A safety scanner hangs in each front corner of a mobile robot. This part is the ceiling that it hangs from, and also carries the corner's outer skin.

Datum: u from the robot's front, v from its centre line.
- A frame plate lies above, with its underside 100 above the floor. It starts at u = 168 and has 5.5 mm holes at (197, 462) and (197, 510). Screws come from above; the underside is out of reach.
- Scanner: 0.25 kg, a 50 mm head passing down at (75, 503), M3 screws at (52, 480) and (98, 526).
- The corner's steel skin, which stays on this part, has its inner faces at u = 2 and v = 568, with a 98 mm inside radius between them. The next panel starts at u = 160.5.
- The tower's side is at v = 445. A frame beam fills v = 530 outward from u = 165.
- Left and right corners are mirrored. 400 a year.

The scanner sits 93 mm ahead of the frame plate, so the shelf reaches out from it. It is light work: 0.25 kg on a 3 mm plate that is also welded to the skin round its edge. S235 suits that weld.

A tongue runs back to u = 208 under the frame plate and takes two M5 clinch nuts, so once the deck is off, the finished corner comes off with two screws from above. The tongue ends at v = 526, which leaves 4 mm to the frame beam. The outer edge follows the skin's 98 mm radius and locates it for welding.

The scanner's head passes through a 52 mm hole with 1 mm all round. The piece is flat, so turned over it fits the opposite corner, and the nuts are pressed in from whichever face is then below. Laser cutting and drilling finish it.

CAD program (CadQuery, mm):

```python
"""Scanner shelf. x is u and y is v; z = 0 is the middle of the plate's thickness, 98.5 above the floor."""

import cadquery as cq

HALF = 570
CORNER_R = 100
TOWER_HALF = 445
SEAM_X, SEAM = 160, 0.5
PANEL_T = 2
BAY_OUT = 530
SHELF_T = 3
RECESS_Y = TOWER_HALF + SEAM
SCANNER_AT, SCANNER_D, SCANNER_HOLES = (75, 503), 50, [(-23, -23), (23, 23)]
SHELF_SCREWS = [(197, 462), (197, 510)]
CLEARANCE = {3: 3.4, 4: 4.5, 5: 5.5, 6: 6.6, 8: 9}
CLINCH_HOLE = {3: 4.2, 4: 5.4, 5: 6.4}


def scanner_shelf(tongue):
    """Ceiling of a recess: the scanner hangs in it, and it is screwed under the frame plate."""
    edge = HALF - PANEL_T
    step = (SEAM_X - SEAM, BAY_OUT - 4)
    shelf = (
        cq.Workplane("XY")
        .polyline([
            (PANEL_T, RECESS_Y),
            (tongue, RECESS_Y),
            (tongue, BAY_OUT - 4),
            step,
            (SEAM_X - SEAM, edge),
            (PANEL_T, edge),
        ])
        .close()
        .extrude(SHELF_T / 2, both=True)
    )
    shelf = shelf.edges("|Z and >X").fillet(3)
    shelf = shelf.edges("|Z").edges(cq.selectors.NearestToPointSelector((*step, 0))).fillet(3)
    shelf = shelf.edges("|Z and <X and >Y").fillet(CORNER_R - PANEL_T)

    return (
        shelf.faces(">Z").workplane(origin=(0, 0, 0))
        .pushPoints([SCANNER_AT]).hole(SCANNER_D + 2)
        .faces(">Z").workplane(origin=(0, 0, 0))
        .pushPoints(SHELF_SCREWS).hole(CLINCH_HOLE[5])
        .faces(">Z").workplane(origin=(*SCANNER_AT, 0))
        .pushPoints(SCANNER_HOLES).hole(CLEARANCE[3])
    )


tongue = SHELF_SCREWS[0][0] + 11

result = scanner_shelf(tongue)
```
